Job: join the feet of two rack posts along one side of a small carrier vehicle, and bolt the rack to the base. The rack bears 50 kg of fixtures and is welded up before it is bolted on.

Datum: mid-length, on the base's flat top, which supports the rail all along.
- The posts are 20.6 mm square and 358.7 mm apart, face to face.
- M6 bolts come up through the base at 120 mm either side of the middle, 10.3 mm in from the posts' outer faces.
- A removable deck begins 21.6 mm in from those faces.
- Fixtures are lifted in over the rail, so keep it below 25 mm.

Each bolt point sees about 200 N down in a safety stop, and 50 N up when two people lift the vehicle by the rack. One fitter, working from below, must be able to tighten the bolts. 400 a year.

The base supports this rail over its whole length, so only a lift by the rack bends it. 50 N at each bolt, 59 mm from the nearer post, makes 3 N m, or about 10 N/mm² in the channel below; S235 yields at 235, so the rail needn't be a closed tube. I take a steel channel of S235, 20.64 mm square with 1.5 mm walls, saw it to 358.7 mm and weld it between the posts. Its size matches theirs, keeps 1 mm from the deck and makes a sill under 25 mm.

The channel lies on its back and is open upward. The back holds two M6 rivet nuts, 120 mm either side of the middle, so each bolt goes in from below with one tool.

Their holes are 9 mm and countersunk to 10 mm. The nuts' heads then lie flush and the rail sits flat on the base; standing proud, they would carry it on two points.

The open top will collect dust, which a cloth reaches.

The model, in build123d:

```python
"""Lower side rail. Two rivet nuts in its back take the rack bolts.

The origin is mid-length, at the section's centre; -y is down, and the base's top is y = -TUBE / 2.
"""

from build123d import *

LENGTH = 400
TUBE = 20.64  # 13/16 inch, the stock size nearest to 20
GUTTER_WALL = 1.5
SIDE_RAIL = LENGTH - 2 * TUBE
RAIL_BOLT_Y = 120
RIVET_NUT = {4: (6, 7, 10), 6: (9, 10, 14)}  # hole, head, length
SIDES = (1, -1)


def gutter(length):
    """Channel of the tube's size along z, about its middle; its back is the -y face."""
    with BuildPart() as bar:
        with BuildSketch():
            Rectangle(TUBE, TUBE)
            with Locations((0, GUTTER_WALL)):
                Rectangle(TUBE - 2 * GUTTER_WALL, TUBE, mode=Mode.SUBTRACT)
        extrude(amount=length / 2, both=True)
    return bar.part


def tube_face(way, z):
    """The place on a tube's face from which a hole is drilled."""
    return Plane(Vector(way) * TUBE / 2 + Vector(0, 0, z), z_dir=way)


with BuildPart() as rail:
    add(gutter(SIDE_RAIL))
    with Locations(*[tube_face((0, -1, 0), s * RAIL_BOLT_Y) for s in SIDES]):
        CounterSinkHole(RIVET_NUT[6][0] / 2, RIVET_NUT[6][1] / 2, TUBE / 2, 90)

result = rail.part
```
